- Houses the backup cell and the small board that keep a robot's encoders alive while it is in store.
- Datum: the middle of the mounting face, x along the box. It stands on a flat iron flange with M5 threads at (-39, 8) and (39, -10).
- Cell: 14.5 mm across, 50.5 long. Board: 58 x 32 x 1.6 mm, with two 3.2 mm holes at (-24, -12) and (24, 12) from its middle.
- A separate lid comes down to 56 mm. Its skirt is 100.4 x 46.4 mm inside at the foot and overlaps by 12 mm. It has screw holes at x = ±20 in the front long side, 62 mm up.
- One cable leaves at the +x end through an M12 gland.
- Dust, drips from above, occasional knocks.
- Room: 110 x 55 mm on the flange.
- 300 a year.

ABS is tough enough for knocks and insulates the cell. A moulding brings posts, cell socket and screw pads in one piece.

At 300 a year the mould must stay simple: two plates, 1° of draft on the walls and no slides. The holes in the sides, for the lid's screws and the gland, are therefore drilled in a jig.

- Walls and floor are 3 mm.
- The rim is 68 mm high, so the lid's skirt laps 12 mm over its outside and drips run past the joint.
- The cell stands upright in a 19 mm high sleeve, which leaves the length for the board beside it.
- Two posts carry the board 12 mm above the mounting face, with 2.3 mm pilot holes for tapping screws.
- Two 5.5 mm holes in the floor meet the flange's threads. Their screws go in from inside, before the board.

CAD program (FreeCAD, mm):

```python
"""Battery box."""

import math
import FreeCAD as App
import Part
from FreeCAD import Vector

MOULD_DRAFT = 1
CLEAR = {3: 3.4, 4: 4.5, 5: 5.5, 6: 6.6, 8: 9, 10: 11, 12: 13.5, 16: 17.5, 20: 22}  # ISO 273
BATTERY_BOX = (104, 50, 56)
BATTERY_WALL = 3
BATTERY_SCREWS, LID_SCREWS, LID_LIP, LID_SKIRT, PILOT_HOLE = [(-39, 8), (39, -10)], (-20, 20), 12, 1.8, 2.3
LEAD_D, LEAD_Y, LEAD_Z = 12.2, -5, 45
BOARD_AT = -8
BOARD_POST = 12
BOARD_SCREWS = [(-24, -12), (24, 12)]
CELL_AT, CELL, CELL_POCKET = (33, 6), (14.5, 50.5), 22  # IEC ER14505


def belt(x0, y0, x1, y1, r, z, inset=0):
    """A rounded rectangle at height z, drawn counter-clockwise; the inset keeps the corner centres."""
    cx0, cy0, cx1, cy1 = x0 + r, y0 + r, x1 - r, y1 - r
    r -= inset
    up = Vector(0, 0, 1)
    return Part.Wire([
        Part.makeLine(Vector(cx0, cy0 - r, z), Vector(cx1, cy0 - r, z)),
        Part.makeCircle(r, Vector(cx1, cy0, z), up, 270, 360),
        Part.makeLine(Vector(cx1 + r, cy0, z), Vector(cx1 + r, cy1, z)),
        Part.makeCircle(r, Vector(cx1, cy1, z), up, 0, 90),
        Part.makeLine(Vector(cx1, cy1 + r, z), Vector(cx0, cy1 + r, z)),
        Part.makeCircle(r, Vector(cx0, cy1, z), up, 90, 180),
        Part.makeLine(Vector(cx0 - r, cy1, z), Vector(cx0 - r, cy0, z)),
        Part.makeCircle(r, Vector(cx0, cy0, z), up, 180, 270),
    ])


def slab(rows, z0, z1, edge=0, inset=0, angle=MOULD_DRAFT):
    """A moulded body: the outline at z0, drafted towards z1, with rounded edges there."""
    draft = abs(z1 - z0) * math.tan(math.radians(angle))
    body = Part.makeLoft([belt(*rows, z0, inset), belt(*rows, z1, inset + draft)], True, True)
    if edge:
        body = body.makeFillet(edge, [e for e in body.Edges if abs(e.CenterOfMass.z - z1) < 0.01])
    return body


BATTERY_ROWS = (-BATTERY_BOX[0] / 2, -BATTERY_BOX[1] / 2, BATTERY_BOX[0] / 2, BATTERY_BOX[1] / 2, 10)
BATTERY_RIM = BATTERY_BOX[2] + LID_LIP
LEAD_PLACE = App.Placement(
    Vector(BATTERY_BOX[0] / 2 - LID_SKIRT - 0.5 - (BATTERY_RIM - LEAD_Z) * math.tan(math.radians(MOULD_DRAFT)), LEAD_Y, LEAD_Z),
    App.Rotation(Vector(0, 1, 0), 90 + MOULD_DRAFT))


def battery_tub(floor=0, inset=0):
    return slab(BATTERY_ROWS, BATTERY_RIM, floor, edge=4.5 - floor, inset=LID_SKIRT + 0.5 + inset)


def sleeve(bore_d, wall, root, tip):
    """A moulded tube, drafted inside and out; bore_d is the bore at its root."""
    slope = 2 * abs(tip - root) * math.tan(math.radians(MOULD_DRAFT / 2))
    r = bore_d / 2
    base = Vector(0, 0, root)
    outside = Part.makeCone(r + wall + slope, r + wall + slope / 2, tip - root, base)
    return outside.cut(Part.makeCone(r, r + slope / 2, tip - root, base))


def battery_box_moulding():
    box = battery_tub().cut(battery_tub(BATTERY_WALL, BATTERY_WALL))
    for x in LID_SCREWS:  # pads for the lid's screws
        y = 4 - BATTERY_BOX[1] / 2
        pad = slab((x - 4, y, x + 4, y + 4.4, 1.5), 2, BATTERY_RIM, angle=MOULD_DRAFT / 2)
        box = box.fuse(pad).removeSplitter()
    for x, y in BOARD_SCREWS:
        post = sleeve(PILOT_HOLE, 1.8, BATTERY_WALL, BOARD_POST)
        box = box.fuse(post.translated(Vector(BOARD_AT + x, y, 0)))
    pocket = sleeve(CELL[0] + 0.5, 1.4, BATTERY_WALL, CELL_POCKET)
    box = box.fuse(pocket.translated(Vector(CELL_AT[0], CELL_AT[1], 0))).removeSplitter()
    for x, y in BATTERY_SCREWS:
        box = box.cut(Part.makeCylinder(CLEAR[5] / 2, BATTERY_WALL, Vector(x, y, 0)))
    return box


box = battery_box_moulding()
for x in LID_SCREWS:
    place = Vector(x, 0.05 - BATTERY_BOX[1] / 2, BATTERY_BOX[2] + LID_LIP / 2)
    box = box.cut(Part.makeCylinder(PILOT_HOLE / 2, 10, place, Vector(0, 1, 0)))
lead = Part.makeCylinder(LEAD_D / 2, BATTERY_WALL + 2, Vector(0, 0, -BATTERY_WALL - 1))
box = box.cut(lead.transformed(LEAD_PLACE.toMatrix()))

result = box.removeSplitter()
Part.show(result)
```
